- Lid of a micro servo: mounts it in the model, covers the gears and holds the output shaft's upper bearing. Heights are from its lower face, x from the middle.
- Frame: opening 23.4 x 12.3, mounting face at 0.9, M2 screws on 28 x 7.
- Bearing at x = 5.7: 8 across, from 5.75 to 7.75, slip fit, with 0.1 end play; its inner ring is 5.8 across and turns with a 5 mm shaft that passes out.
- Fixed pins, 1.2 across, need support: x = -0.6, top at 6.9; x = -6, top at 4.95. Gears on them end at 5.4 and 3.05.
- Largest wheel: 9.9 across, round the output, up to 5.4.
- The middle case enters with a round-ended spigot, 21.74 x 10.74.
- Four M1.4 screws, heads 2.3 x 0.8, at ±10.3, ±4.8.
- Stall: 29 N link pull, 9.8 mm above the mounting face; 100 N on the bearing; 70 N on the pin at x = -0.6.
- 20,000 a year, visible, silver.

The link's pull enters at the bearing and leaves at the frame screws, so one piece holds both. It is milled from 6061-T6 and clear anodised: outline, tabs and boss from above, then bearing seat and pin holes together from below, which keeps the axes in line.

The tabs are 1.1 thick. The pull tips the lid with about 20 N a screw, and at the tab's root that makes 20 x 2.5 / 1.21 = 41 MPa.

A boss 9 across gives the 8.01 bearing seat a wall of 0.5. A relief of 6.8 over the bearing lets only its outer ring touch. Lands 2.4 across come down to the gears on both pins and leave them 0.1 of end play. The pin holes are 1.22 and 1.21 with 0.3 lead-ins, so the pins find them blind. The spigot has 0.03 a side, which leaves the final position to the short pin and the bearing. The screw heads sit flush in open corner recesses.

The model, in CadQuery:

```python
"""Top case. Gear cover with the mounting tabs and the upper bearing's boss; origin in the middle of its lower face, the upper seam.
Heights (_Z) are measured from the underside of the servo, 19.2 below that face."""

import cadquery as cq

BODY_L, BODY_W, CORNER_R, EDGE = 23, 12, 1, 0.3
UPPER_SEAM_Z = 19.2
TOP_Z = 26.5
BOSS_D, BOSS_Z, BOSS_STEP_D, BOSS_STEP_Z, SHAFT_HOLE_D = 9, 27.5, 9.4, 26.8, 5.4
TAB_SPAN, TAB_Z, TAB_T, TAB_EDGE = 31.6, 20.1, 1.1, 0.25
TAB_HOLE_D, TAB_PITCH_X, TAB_PITCH_Y, TAB_SLOT_W = 2.2, 28, 7, 2.2  # M2 screws of a micro servo bay, ISO 273 fine
SCREW_PITCH_X, SCREW_PITCH_Y, SCREW_RECESS_R = 20.6, 9.6, 1.3
WALL = 0.6
LEAD_IN = 0.3
EDGE_BREAK = 0.1
ROOM_X, ROOM_R = (BODY_L - BODY_W) / 2, BODY_W / 2 - WALL  # the round-ended room in top and bottom case
DECK_Z = 19.9
CEILING_Z = 25
LAND_D = 2.4  # thrust faces round the pins
LID_BOSS_D, LID_BOSS_Z = 2.8, 22.5  # for the short pin
SCREW_CLEAR_D = 1.5
HEAD_H = 0.8
SCREW_SEAT_Z = TOP_Z - HEAD_H
MOTOR_X = -5
STAGES = [(0.2, 9, 35, 0.6), (0.2, 10, 44, 0.7), (0.3, 9, 27, 1.1), (0.3, 10, 32, 2.3)]  # module, pinion, wheel, face
CENTRES = [module * (pinion + wheel) / 2 for module, pinion, wheel, face in STAGES]
FACES = [face for module, pinion, wheel, face in STAGES]
LONG_PIN_X = MOTOR_X + CENTRES[0]
SHORT_PIN_X = LONG_PIN_X - CENTRES[1]
OUTPUT_X = LONG_PIN_X + CENTRES[3]
LONG_PIN_HOLE, LONG_PIN_HOLE_Z, SHORT_PIN_HOLE, SHORT_PIN_HOLE_Z = 1.22, 26.15, 1.21, 24.7
END_PLAY = 0.1
WHEEL_GAP = 0.2
SECOND_GEAR_Z = DECK_Z + WHEEL_GAP
THIRD_GEAR_Z = SECOND_GEAR_Z + FACES[1] + WHEEL_GAP
OUTPUT_WHEEL_Z = THIRD_GEAR_Z + FACES[2] + WHEEL_GAP
SHORT_LAND_Z, LONG_LAND_Z = 22.35, OUTPUT_WHEEL_Z + FACES[3] + END_PLAY  # in the lid
UPPER_BEARING_D, UPPER_BEARING_W = 8, 2
UPPER_BEARING_Z = 24.95
BEARING_SLIP = 0.01
UPPER_SEAT_D = UPPER_BEARING_D + BEARING_SLIP
UPPER_SEAT_Z = UPPER_BEARING_Z + UPPER_BEARING_W + END_PLAY
RELIEF_D, RELIEF_H = 6.8, 0.12  # frees the upper bearing's inner ring
CORNERS = [(i * SCREW_PITCH_X / 2, j * SCREW_PITCH_Y / 2) for i in (-1, 1) for j in (-1, 1)]


def ring_of(part, diameter, z):
    """The round edges of that diameter at that height."""
    return part.edges("%CIRCLE").filter(lambda e: abs(2 * e.radius() - diameter) < 1e-3 and abs(e.Center().z - z) < 1e-3)


def level(z, x=0):
    return cq.Workplane("XY", origin=(x, 0, z - UPPER_SEAM_Z))


case = (
    level(TAB_Z)
    .rect(TAB_SPAN, BODY_W)
    .extrude(TAB_T)
    .edges("|Z")
    .fillet(CORNER_R)
    .faces(">Z")
    .edges()
    .chamfer(TAB_EDGE)
)
case = case.cut(
    level(TAB_Z)
    .pushPoints([(-TAB_SPAN / 2, 0), (TAB_SPAN / 2, 0)])
    .slot2D(TAB_SPAN - TAB_PITCH_X + TAB_SLOT_W, TAB_SLOT_W)
    .extrude(TAB_T)
)
case = (
    case.copyWorkplane(level(TAB_Z + TAB_T))
    .rarray(TAB_PITCH_X, TAB_PITCH_Y, 2, 2)
    .cskHole(TAB_HOLE_D, TAB_HOLE_D + 2 * EDGE_BREAK, 90)
)

body = (
    level(UPPER_SEAM_Z)
    .rect(BODY_L, BODY_W)
    .extrude(TOP_Z - UPPER_SEAM_Z)
    .edges("|Z")
    .fillet(CORNER_R)
    .faces(">Z")
    .edges()
    .chamfer(EDGE)
)
case = case.union(body)

boss = (
    level(TOP_Z, OUTPUT_X)
    .circle(BOSS_D / 2)
    .extrude(BOSS_Z - TOP_Z)
    .faces(">Z")
    .edges()
    .chamfer(EDGE)
)
case = case.union(level(TOP_Z, OUTPUT_X).circle(BOSS_STEP_D / 2).extrude(BOSS_STEP_Z - TOP_Z)).union(boss)

# open corner recesses for the screw heads
case = case.cut(
    level(SCREW_SEAT_Z)
    .rarray(BODY_L, BODY_W, 2, 2)
    .rect(BODY_L - SCREW_PITCH_X + 2 * SCREW_RECESS_R, BODY_W - SCREW_PITCH_Y + 2 * SCREW_RECESS_R)
    .extrude(HEAD_H)
    .edges("|Z")
    .fillet(SCREW_RECESS_R)
)

# gear room
case = case.cut(level(UPPER_SEAM_Z).slot2D(2 * (ROOM_X + ROOM_R), 2 * ROOM_R).extrude(CEILING_Z - UPPER_SEAM_Z))
case = case.faces("<Z").wires(cq.selectors.LengthNthSelector(0)).edges().chamfer(LEAD_IN)

case = case.union(level(LID_BOSS_Z, SHORT_PIN_X).circle(LID_BOSS_D / 2).extrude(CEILING_Z - LID_BOSS_Z))
for x, land, hole, floor in ((LONG_PIN_X, LONG_LAND_Z, LONG_PIN_HOLE, LONG_PIN_HOLE_Z), (SHORT_PIN_X, SHORT_LAND_Z, SHORT_PIN_HOLE, SHORT_PIN_HOLE_Z)):
    case = case.union(level(land, x).circle(LAND_D / 2).extrude(CEILING_Z - land))
    case = case.cut(level(land, x).circle(hole / 2).extrude(floor - land))
    case = ring_of(case, hole, land - UPPER_SEAM_Z).chamfer(LEAD_IN)

case = (
    case.cut(level(UPPER_SEAM_Z, OUTPUT_X).circle(UPPER_SEAT_D / 2).extrude(UPPER_SEAT_Z - UPPER_SEAM_Z))
    .cut(level(UPPER_SEAM_Z, OUTPUT_X).circle(RELIEF_D / 2).extrude(UPPER_SEAT_Z + RELIEF_H - UPPER_SEAM_Z))
    .cut(level(UPPER_SEAM_Z, OUTPUT_X).circle(SHAFT_HOLE_D / 2).extrude(BOSS_Z - UPPER_SEAM_Z))
)
case = ring_of(case, UPPER_SEAT_D, CEILING_Z - UPPER_SEAM_Z).chamfer(LEAD_IN)

case = case.cut(level(UPPER_SEAM_Z).pushPoints(CORNERS).circle(SCREW_CLEAR_D / 2).extrude(TOP_Z - UPPER_SEAM_Z))

result = case
```
